- Keeps wheel spray off sealed electronic boxes that stand on a steel shelf in an off-road vehicle. With it removed, the boxes slide out sideways.
- Datum: the shelf's top, measured outward from the vehicle's centre line, and lengthwise from the middle of the wall's two screws.
- The boxes' sides reach 175 mm out; the shelf ends at 206 mm.
- Tapped M6 holes: 197 mm out, 60 mm either way lengthwise.
- Lengthwise the shelf runs 106 mm one way and 125 mm the other; stay within it.
- The boxes with their plugs and a fan stand up to 125 mm high. A cable crosses 155 mm above the shelf.
- Load: thrown mud and water only. Sun and frost.
- 40 a year.

Only spray hits this wall, so it can be thin plastic. I use 3 mm ASA, which stands sunlight, cut flat by laser and bent hot once. No mould is needed for 40 a year.

The L shape has a 26 mm foot that ends flush with the shelf's edge, and an upright whose inner face stands 180 mm out, 5 mm clear of the boxes. At 148 mm high it covers the boxes and their plugs and passes under the cable.

It is 208 mm long and centred on its screws, so the same piece fits either way round. It then ends 2 mm inside the shelf's nearer edge.

Two 6.6 mm holes take M6 screws with flanged heads, which spread the load on the plastic. Both are on the foot's outer side, where a hand can reach them.

The part in CadQuery (millimetres):

```python
"""Splash wall. Parts a shelf from the wheel well; with two screws out, the boxes slide out sideways. Lengthwise it lies about the middle of its screws; z counts from the ground, so the shelf's top is z = 540."""

import cadquery as cq

PIVOT_Y = 115
SHEET = 3
POST_GAP = 42
POST_FACE = PIVOT_Y + POST_GAP / 2 + SHEET
SHELF_Z = 540
SHELF_W = 412
WALL_X, WALL_TOP, WALL_SCREWS = 180, 688, [(197, 185), (197, 305)]  # the wall's inner face and its top; its screws, outward and lengthwise from the axle
SKIN = 3
CLEAR = {2.5: 2.9, 3: 3.4, 4: 4.5, 5: 5.5, 6: 6.6, 8: 9, 10: 11, 12: 13.5, 16: 17.5}

(x, first), (_, last) = WALL_SCREWS
result = (
    cq.Workplane("XZ")
    .polyline([
        (SHELF_W / 2, SHELF_Z),
        (WALL_X, SHELF_Z),
        (WALL_X, WALL_TOP),
        (WALL_X + SKIN, WALL_TOP),
        (WALL_X + SKIN, SHELF_Z + SKIN),
        (SHELF_W / 2, SHELF_Z + SKIN),
    ])
    .close()
    .extrude((first + last) / 2 - POST_FACE - 2, both=True)
    .edges(cq.selectors.NearestToPointSelector((WALL_X, 0, SHELF_Z)))
    .fillet(2 * SKIN)
    .edges(cq.selectors.NearestToPointSelector((WALL_X + SKIN, 0, SHELF_Z + SKIN)))
    .fillet(SKIN)
    .copyWorkplane(cq.Workplane("XY", origin=(0, 0, SHELF_Z + SKIN)))
    .pushPoints([(x, side * (last - first) / 2) for side in (-1, 1)])
    .hole(CLEAR[6])
)
```
